Two switchboard sections are bolted side by side on site, and their ground buses must then be joined. The buses are flat copper, 50.8 x 6.35 mm, in line and level. Each has a hole for an M10 bolt 59.2 mm from the seam between the sections and ends 14 mm past that hole's middle. Other things sit on the bus inward of these holes: at a section's right-hand end, where the joining piece travels, a ground lug whose side is 27.5 mm from the hole's middle; at its left-hand end an M5 earth screw, 28 mm from the hole, with a head 9.5 mm across. The joining piece travels with one section, fixed by that section's bolt, and nothing may project past the section's side in transport. The installer has one spanner and little room. The joint must take 50 kA for three cycles. One per section, 1000 a year.

The bolts end up 2 x 59.2 = 118.4 mm apart, so a short flat bar with two 11 mm holes at that distance joins them. It has the section of the buses, 50.8 x 6.35 mm, so it is no weaker than what it connects.

One hole at each end lets the link turn. For transport it points forward on its own bolt; half its width is 25.4 mm, well inside the 59.2 mm to the section's side. On site the installer slackens the bolt, swings the link across and fits the second one. 

The bar runs 20 mm past each hole, 158.4 mm in all, and has its four corners sawn off 20 mm each way. With the bus's 14 mm beyond the bolt, this gives a lap of 34 x 50.8 mm at each end. It is sawn, drilled in a jig and tinned.

A square bar that runs 25 mm past each hole can't make this swing. Its rear corner turns at 35.6 mm from the bolt and the ground lug's side stands at 27.5 mm, so it strikes the lug by 8.1 mm; at the far hole its end, at 25 mm, also runs into the earth screw's head, which begins at 28 - 4.75 = 23.25 mm. With its shorter ends and without its corners, the link turns within 25.4 mm, and clears the lug by 2.1 mm and the screw's head by 3 mm. The lap, less two corners and the hole, keeps 1230 mm2, nearly four times the bar's section of 323 mm2.

CAD program (FreeCAD, mm):

```python
"""Ground link. Shipped turned forward; on site it swings out onto the next section's ground bus."""

import FreeCAD as App
import Part
from FreeCAD import Vector

PITCH = 38.1
WIDTH = 24 * PITCH
SIDE_X = WIDTH / 2
M10_CLEAR = 11
BAR_T = 6.35
SPLICE_X = 398
SPLICE_SPAN = 2 * (SIDE_X - SPLICE_X)
BAR_END = 20  # stops short of the earth screw's head on the next section's bus
GROUND_W = 50.8
CORNER = 20  # sawn off each way, so that the link turns clear of the ground lug


def holes(shape, points, d, depth):
    """Holes square to the XY plane, to that depth on both sides of it."""
    return shape.cut([Part.makeCylinder(d / 2, 2 * depth, Vector(x, y, -depth)) for x, y in points])


part = Part.makeBox(GROUND_W, SPLICE_SPAN + 2 * BAR_END, BAR_T,
                    Vector(-GROUND_W / 2, -SPLICE_SPAN - BAR_END, 0))
part = part.makeChamfer(CORNER, [edge for edge in part.Edges if edge.BoundBox.ZLength > BAR_T / 2])
part = holes(part, [(0, 0), (0, -SPLICE_SPAN)], M10_CLEAR, BAR_T)

result = part
Part.show(result)
```
